- Holds the outer bearing of a robot's track drive shaft on the inside of a side plate.
- Datum: inner face of the plate. The plate is 6 mm thick, with a 28 mm hole on the shaft's axis and three 7.5 mm holes on a 64 mm circle.
- Bearing: sealed 6204, 47 mm outside and 14 mm wide, fixed on the shaft. It lies from 2 to 16 mm inboard.
- The shaft is located at its other end. It must be free to grow lengthwise, and it decides where this bearing sits; the plate may be up to 0.7 mm off.
- Radial load: about 2,000 N at peak torque, 150 rpm.
- The track's horns circle the axis at a radius of 77 mm.
- Mud, water. 48 a year.

The shaft has to place this housing, so it can have no spigot in the plate. It lies flat against it, and three M6 screws from outside hold it by friction: about 3 × 6 kN × 0.15 = 2.7 kN against 2 kN. They are tightened last. A hard knock could still shift it.

It is a ring turned from 6061-T6, 78 mm outside and 18 mm long, anodised with the seat masked. The 47 mm seat is 16.5 mm deep and open inboard. The bearing can slide 0.5 mm outward and 2 mm inward, far more than heat asks.

A lip with a 42 mm opening stops the outer ring next to the plate without touching the inner ring.

The M6 threads go right through. There are 5.5 mm of metal between them and the seat and 4 mm to the outside, which sets the diameter.

The part in CadQuery (millimetres):

```python
"""Outer housing. z runs outward from its open inboard end; the plate's inner face lies at z = 18."""

import cadquery as cq

LEAD_IN = 0.5
B6204 = (20, 47, 14, 28.6)
OUTER_D, OUTER_L, OUTER_PCD, OUTER_LIP = 78, 18, 64, 42


def outer_housing_profile():
    c, r, seat, floor = LEAD_IN, OUTER_D / 2, B6204[1] / 2, OUTER_L - 1.5
    return ([(r - c, 0), (r, c), (r, OUTER_L - c), (r - c, OUTER_L)],
            [(seat + c, 0), (seat, c), (seat, floor), (OUTER_LIP / 2, floor), (OUTER_LIP / 2, OUTER_L)])


outside, inside = outer_housing_profile()
housing = (
    cq.Workplane("XZ")
    .polyline(outside + inside[::-1])
    .close()
    .revolve(360, (0, 0, 0), (0, 1, 0))
)
holes = (
    cq.Workplane("XY")
    .polarArray(OUTER_PCD / 2, 180, 360, 3)
    .circle(6 / 2)
    .extrude(OUTER_L)
)

result = housing.cut(holes)
```
